This is the floor of a small quadcopter's body. It clamps four rotor arms from above and carries the electronics. Datum: body centre, x across, y rearward, in mm.

- Arms lie beneath. M3 screws come up through them at (±20, ±33.5) and (±11, ±26) and must find threads here. Each arm lifts 20 N at (±140, ±119).
- M3 screws for 5 mm posts: (±9.5, ±35), (±16.5, -88), (±10, 99).
- M3 screws for a circuit board: (±15.25, ±15.25). The board covers x ±22.5, y -28 to 31.5; its underside is 6 mm above the plate, and its live 25 V joints keep 2.4 mm or more from the plate, from the nuts on it and from the arm screws' tips, which stand 2 mm above it.
- M3 screws for a transmitter: (±15.25, 45.75) and (±15.25, 76.25).
- Camera supports have tabs 2.5 wide and 9 long at (±12.25, -96), to be located along y.
- Ties 2.5 wide hold a 16 mm capacitor at y -55 and an 11 mm wide receiver at y 87.
- Outdoors, dry, -10 to 40 °C. 5,000 a year.

Live joints 2.4 mm away call for an insulating plate, so I use 3 mm phenolic laminate, routed in one flat profile.

The eight arm screws get 4.2 mm holes for press nuts. Four of these lie under the circuit board, where no spanner could hold a loose nut. They must be the knurled broaching kind made for circuit-board laminate: a clinch nut needs ductile metal to flow round it, and would turn in this plate. All other screws pass through 3.2 mm holes. The plate widens at the arm roots to surround the outer nuts, and 2.6 mm of laminate remains outside the circuit-board holes.

The tab slots are 2.6 x 9.1 mm. A round cutter can't leave square corners, so the corner reliefs go sideways; the slot's ends stay flat and locate the tab along y. Two pairs of 4.6 x 2.2 mm slots take the ties. Three windows, at y -70, 0 and 61, remove laminate between the screw groups.

The model, in FreeCAD:

```python
"""Bottom plate."""

import math

import FreeCAD as App
import Part
from FreeCAD import Vector

DECK_T = 3
SIDE_T = 2.5
ROTORS = {"front left": (1, -1, -1, 93), "front right": (-1, -1, 1, 87), "rear right": (-1, 1, -1, 274), "rear left": (1, 1, 1, 270)}
CORNERS = [rotor[:2] for rotor in ROTORS.values()]
M3_CLEAR = 3.2
CLINCH_HOLE = 4.2
FRONT_POST, MID_POST, REAR_POST = (16.5, -88), (9.5, 35), (10, 99)
ROOT_SCREWS = [(20, 33.5), (11, 26)]
STACK_PITCH, VTX_Y = 30.5, 61  # the 30.5 mm board standard
LOBE = [(19.5, 22, 6), (27.5, 32.5, 3), (21.5, 41, 3)]
DECK_FRONT = [(0, -107.5, 3), (6.5, -103, 3), (12, -110, 2.5), (16, -106, 4), (22, -90, 5), (17, -79, 6), (17, -43, 3)]
DECK_REAR = [(19.5, 43, 2), (19.5, 49, 4), (17, 54, 5), (17, 69, 5), (20.5, 76, 5), (15, 85, 6), (15, 101, 3), (10, 104.5, 3), (0, 101, 8)]
DECK_WINDOWS = [(-70, 12, 14), (0, 14, 14), (VTX_Y, 16, 20)]  # y, width, length
SIDE_GAP, TAB_PLAY, DOGBONE_D = 22, 0.1, 2.1
SIDE_X = (SIDE_GAP + SIDE_T) / 2
LOW_TAB = (-96, 9)
CAN_D = 16
CAN_TIE_Y = -55
RX_Y = 87
RX_SIZE = (11, 13, 4.5)
TIE_T = 1
TIE_SLOT = (4.6, 2.2)


def line(a, b):
    return Part.LineSegment(a, b).toShape()


def arc(a, middle, b):
    return Part.Arc(a, middle, b).toShape()


def prism(edges):
    """The closed outline, extruded through the plate's thickness."""
    return Part.Face(Part.Wire(edges)).extrude(Vector(0, 0, DECK_T))


def profile(corners):
    """A closed outline; each corner has its own radius."""
    points = [Vector(x, y, 0) for x, y, r in corners]
    arcs = []
    for i, (x, y, r) in enumerate(corners):
        corner = points[i]
        back = (points[i - 1] - corner).normalize()
        ahead = (points[(i + 1) % len(points)] - corner).normalize()
        half_angle = back.getAngle(ahead) / 2
        reach = r / math.tan(half_angle)
        middle = (back + ahead).normalize() * (r / math.sin(half_angle) - r)
        arcs.append((corner + back * reach, corner + middle, corner + ahead * reach))
    edges = []
    for i, points_on_arc in enumerate(arcs):
        edges.append(line(arcs[i - 1][2], points_on_arc[0]))
        edges.append(arc(*points_on_arc))
    return edges


def across_x(half):
    """An outline's half, and its mirror image about x = 0."""
    return [*half, *[(-x, y, *r) for x, y, *r in reversed(half) if x]]


def pair(x, y):
    return [(x, y), (-x, y)]


def four(x, y):
    return [(side * x, end * y) for side, end in CORNERS]


def tab_slot(x, y, length):
    """The slot for a side plate's tab. The reliefs for its square corners go sideways, so that the slot's ends locate it."""
    width, length = SIDE_T + TAB_PLAY, length + TAB_PLAY
    r = DOGBONE_D / 2
    left, right = x - width / 2, x + width / 2
    low, high = y - length / 2, y + length / 2
    a, b = Vector(left, low, 0), Vector(right, low, 0)
    c, d = Vector(right, low + 2 * r, 0), Vector(right, high - 2 * r, 0)
    e, f = Vector(right, high, 0), Vector(left, high, 0)
    g, h = Vector(left, high - 2 * r, 0), Vector(left, low + 2 * r, 0)
    return [
        line(a, b),
        arc(b, Vector(right + r, low + r, 0), c),
        line(c, d),
        arc(d, Vector(right + r, high - r, 0), e),
        line(e, f),
        arc(f, Vector(left - r, high - r, 0), g),
        line(g, h),
        arc(h, Vector(left - r, low + r, 0), a),
    ]


def tie_slot(x, y):
    """A round-ended slot along y."""
    length, width = TIE_SLOT
    r = width / 2
    straight = length / 2 - r
    a, b = Vector(x + r, y - straight, 0), Vector(x + r, y + straight, 0)
    c, d = Vector(x - r, y + straight, 0), Vector(x - r, y - straight, 0)
    return [
        line(a, b),
        arc(b, Vector(x, y + length / 2, 0), c),
        line(c, d),
        arc(d, Vector(x, y - length / 2, 0), a),
    ]


STACK_HOLES = four(STACK_PITCH / 2, STACK_PITCH / 2)
VTX_HOLES = [(x, y + VTX_Y) for x, y in STACK_HOLES]
ROOT_HOLES = [spot for screw in ROOT_SCREWS for spot in four(*screw)]
END_POSTS = pair(*FRONT_POST) + pair(*REAR_POST)
POSTS = four(*MID_POST) + END_POSTS

half = [*DECK_FRONT, *[(x, -y, r) for x, y, r in reversed(LOBE)], *LOBE[:2], (*LOBE[2][:2], 10), *DECK_REAR]
plate = prism(profile(across_x(half)))

cutouts = []
for y, width, length in DECK_WINDOWS:
    window = [(width / 2, y - length / 2, 4), (width / 2, y + length / 2, 4)]
    cutouts.append(prism(profile(across_x(window))))
for x, y in pair(SIDE_X, LOW_TAB[0]):
    cutouts.append(prism(tab_slot(x, y, LOW_TAB[1])))
for x, y in pair(RX_SIZE[0] / 2 + TIE_T, RX_Y) + pair(CAN_D / 2 + TIE_T, CAN_TIE_Y):
    cutouts.append(prism(tie_slot(x, y)))
for x, y in STACK_HOLES + VTX_HOLES + POSTS:
    cutouts.append(Part.makeCylinder(M3_CLEAR / 2, DECK_T, Vector(x, y, 0)))
for x, y in ROOT_HOLES:
    cutouts.append(Part.makeCylinder(CLINCH_HOLE / 2, DECK_T, Vector(x, y, 0)))

result = plate.cut(cutouts)
Part.show(result)
```
